- Guides and clamps a homogenizer's holder on an upright rod, so that users can set its height by hand.
- Datum: the rod's axis and the holder's top face, on which this piece sits.
- Rod: 9.94 mm, with a flat on one side, square to the direction of the drive. With the holder at its highest, the flat runs from 7 below to 41 above the datum. The holder can go 42 lower.
- Holder: 38 mm high, with its own 10 mm bore; two M3 screws come up 9 mm before and behind the axis, on the line to the drive, and stand 7 mm out of it.
- The drive's body starts 20 mm from the axis.
- The tool's tip hangs 214 below the datum.
- Load: 1.4 kg, 36 mm from the axis.
- Clamped by an M4 x 12 thumb screw.
- 150 a year.

A 38 mm holder alone would let the tool wander. With 0.06 mm of play it could lean 0.06 x 195 / 38 = 0.3 mm at the tip. A slider 52 mm high makes the guided length 90 mm and halves that to 0.15.

The thumb screw sits 38 mm up. There it stays on the rod's flat from the highest setting to the lowest, and it keeps the drive from turning as well as from sinking.

In plan the block is 26 x 22 mm, which leaves 7 mm to the drive's body. The two M3 threads from below are 9 mm deep, for the 7 mm of screw that arrives.

It is milled from 6061-T6 standing up, with the 10 mm bore reamed right through in the same set-up. The bore is chamfered at the top. The screw thread is tapped in a jig.

CAD program (CadQuery, mm):

```python
"""Slider. z = 0 is its underside, on the holder's top face; the rod's axis stands at x = 82, y = 0, and the drive lies toward +x."""

import cadquery as cq

PITCH = {2: 0.4, 3: 0.5, 4: 0.7, 5: 0.8, 6: 1, 8: 1.25, 10: 1.5, 12: 1.75}  # ISO 261 coarse
LEAD_IN = 0.4

MIXER_ARM_W = 22
STAND_X = 82
STAND_D = 10
SLIDER_H = 52
SLIDER_L = 26
THUMB_Z = SLIDER_H - 14
SLIDER_SCREWS = [(STAND_X - 9, 0), (STAND_X + 9, 0)]


def core(m):
    return round(m - PITCH[m] + 0.001, 1)


def tapped(body, plane, points, m, depth):
    """A blind thread, with the core drilled three pitches deeper."""
    return (
        body.copyWorkplane(plane)
        .pushPoints(points)
        .circle(m / 2)
        .cutBlind(depth)
        .copyWorkplane(plane)
        .pushPoints(points)
        .circle(core(m) / 2)
        .cutBlind(depth + 3 * PITCH[m])
    )


part = (
    cq.Workplane("XY", origin=(STAND_X, 0, 0))
    .box(SLIDER_L, MIXER_ARM_W, SLIDER_H, centered=(True, True, False))
    .edges("|Z")
    .fillet(3)
)

# A fitted bore with its lead-in.
part = part.copyWorkplane(cq.Workplane("XY", origin=(STAND_X, 0, SLIDER_H))).cskHole(
    STAND_D, STAND_D + 2 * LEAD_IN, 90
)

part = tapped(part, cq.Workplane("XY"), SLIDER_SCREWS, 3, 9)

part = (
    part.copyWorkplane(cq.Workplane("XZ", origin=(STAND_X, MIXER_ARM_W / 2, THUMB_Z)))
    .circle(4 / 2)
    .cutBlind(MIXER_ARM_W / 2)
)

result = part
```
